Cables reach a 12 V battery's positive pole here, by clamp or by ring lug, with up to 750 A for 30 seconds. Heights are from the top of the 2.5 mm plastic cover that is moulded round the piece. Bosses under the cover enclose the piece down to −13 round the post's axis and to −5.5 round the stud's. The clamp needs a post with a 19.5 mm foot at 7.5, taper 1:9 and 17 high. A 3/8-16 stud stands 33 mm from the post's axis and ends at 24.5; its hexagon head, 17 across flats and 4 high, starts at −2.5, and at least 12 mm of thread stays free. The nut is tightened to 10 Nm. From below, a 13 mm round conductor rises to the post's top and is fused in there. Acid tends to creep up the metal. The plant may not handle lead, and these first units stay dry. Volume: 500,000 a year.

With lead excluded and the units dry, I die cast it in zinc, with post, arm and stud boss in one piece.

The bore is 13.3 mm at the top, for 0.15 mm of play round the conductor, and opens downward into a funnel that finds it as the cover comes down. Below the upper 10 mm, where the two are fused, the post's sleeve still has about 132 mm²: 750 / 132 = 5.7 A/mm².

The boss ends at 10, leaving 14.5 mm of thread and 8.5 mm of metal over the stud's head. The nut pulls about 5.2 kN, or 29 MPa on that metal.

Under the cover's face, a shank 13 mm long has three rings, 1.2 mm proud, which lengthen the acid's path. A hexagon on the shank and a 27 mm dovetailed foot under the stud hold the piece against the nut's torque and the cable's prying.

CAD program (build123d, mm):

```python
"""Positive terminal. Dual terminal, with its arm along x."""

from math import radians, tan
from build123d import *

DRAFT = 1
COVER_T = 2.5
STUD_OFF = 33
POS_POST = 19.5
POST_H = 17
POST_TAPER = 1 / 9
POS_STUD = 25.4 * 3 / 8
NEG_STUD = 25.4 * 5 / 16
FLANGE_D, FLANGE_W, FLANGE_H = 33.5, 28.5, 2.5
COLLAR_D, ARM_W, COLLAR_H, BOSS_H, STUD_TOP = 23.5, 19, 7.5, 10, 24.5
POST_TOP = COLLAR_H + POST_H
HEAD_AF, HEAD_H, HEAD_Z = {POS_STUD: 17, NEG_STUD: 14.3}, 4, -2.5  # the heads lie deep in the anchors
STUD_L = STUD_TOP - HEAD_Z
SHANK_D, SHANK_AF, SHANK_L, RING_H, RING_PITCH, RINGS = 19, 20.5, 13, 1.2, 3, 3
ANCHOR_D, ANCHOR_L = 27, 3.5  # takes the nut's torque and the cable's prying
ROD_D, ROD_PLAY, BURN = 13, 0.15, 10  # inner post, its play in the bushing, and how deep the two are fused


def run(height, angle):
    """How far a drafted face leans over a height."""
    return height * tan(radians(angle))


def level(z):
    return Plane.XY.offset(z)


def shank():
    """The bushing's shank: its rings seal in the cover, and its hexagon keeps it from turning."""
    r = SHANK_D / 2
    rings = [(r + out, -COVER_T - k * RING_PITCH - down) for k in range(RINGS) for out, down in ((0, 0), (RING_H, 0.4), (RING_H, 1.4), (0, 1.8))]
    with BuildPart() as part:
        with BuildSketch(Plane.XZ):
            Polygon((0, -SHANK_L), (r, -SHANK_L), *reversed(rings), (r, 0), (0, 0), align=None)
        revolve()
        with BuildSketch():
            RegularPolygon(SHANK_AF / 2, 6, major_radius=False)
        extrude(amount=-RING_PITCH)
    return part.part


def anchor():
    """The dovetailed foot under the stud."""
    with BuildPart() as part:
        Cone(ANCHOR_D / 2, ANCHOR_D / 2 - 1, ANCHOR_L, align=(Align.CENTER, Align.CENTER, Align.MAX))
    return part.part


def bushing_bore():
    """A funnel that finds the inner post and leads it up to where it is burnt in."""
    top = ROD_D / 2 + ROD_PLAY
    neck = top + run(BURN, 0.6)
    throat = neck + run(POST_TOP - BURN + SHANK_L, DRAFT)
    with BuildPart() as bore:
        with BuildSketch(Plane.XZ):
            Polygon((0, -SHANK_L), (SHANK_D / 2 - 1, -SHANK_L), (throat, 2.5 - SHANK_L), (neck, POST_TOP - BURN), (top, POST_TOP), (0, POST_TOP), align=None)
        revolve()
    return bore.part


def make_stud(d):  # bare: the nut comes with the cable
    with BuildPart() as stud:
        with BuildSketch():
            RegularPolygon(HEAD_AF[d] / 2, 6, major_radius=False)
        extrude(amount=HEAD_H)
        Cylinder(d / 2, STUD_L, rotation=(0, 0, 90), align=(Align.CENTER, Align.CENTER, Align.MIN))
        chamfer(stud.edges().sort_by(Axis.Z)[-1], 0.7)
    return stud.part


def keyhole(d, width):
    """A circle round the post, with an arm out to the stud."""
    with BuildSketch() as plan:
        Circle(d / 2)
        with Locations((STUD_OFF / 2, 0)):
            SlotCenterToCenter(STUD_OFF, width)
        fillet(plan.vertices().filter_by_position(Axis.X, 1, d / 2), 1)
    return plan.sketch


post_d = POS_POST
stud_d = POS_STUD

with BuildPart() as bushing:
    with BuildSketch():
        add(keyhole(FLANGE_D + 2, FLANGE_W + 2))
    extrude(amount=0.7)
    with BuildSketch():
        add(keyhole(FLANGE_D, FLANGE_W))
    extrude(amount=FLANGE_H, taper=4)
    fillet(bushing.faces().filter_by(Plane.XY).sort_by(Axis.Z)[1].inner_wires()[0].edges(), 0.9)
    with BuildSketch(level(FLANGE_H)):
        add(keyhole(COLLAR_D, ARM_W))
    extrude(amount=COLLAR_H - FLANGE_H, taper=4)
    fillet(bushing.faces().filter_by(Plane.XY).sort_by(Axis.Z)[-2].inner_wires()[0].edges(), 0.5)
    fillet(bushing.edges().group_by(Axis.Z)[-1], 0.4)
    with Locations((STUD_OFF, 0, (COLLAR_H + BOSS_H) / 2)):
        Cone(ARM_W / 2 - 0.8, ARM_W / 2 - 1, BOSS_H - COLLAR_H)
    chamfer(bushing.edges().sort_by(Axis.Z)[-1], 0.4)
    with Locations((0, 0, COLLAR_H + POST_H / 2)):
        Cone(post_d / 2, (post_d - POST_H * POST_TAPER) / 2, POST_H)
    foot, top = bushing.edges(Select.LAST).filter_by(GeomType.CIRCLE).sort_by(Axis.Z)
    fillet([foot, top], 1)
    with Locations((STUD_OFF / 2 - 1, 0, COLLAR_H - 0.8)):  # half-round dimple on the arm
        with Locations(Rot(0, 17, 0) * Rot(0, 0, 90)):
            Cylinder(2.6, 2, arc_size=180, align=(Align.CENTER, Align.MIN, Align.MIN), mode=Mode.SUBTRACT)
    add([shank(), Pos(STUD_OFF, 0) * anchor()])
    add([bushing_bore(), Pos(STUD_OFF, 0, HEAD_Z) * make_stud(stud_d)], mode=Mode.SUBTRACT)

result = bushing.part
```
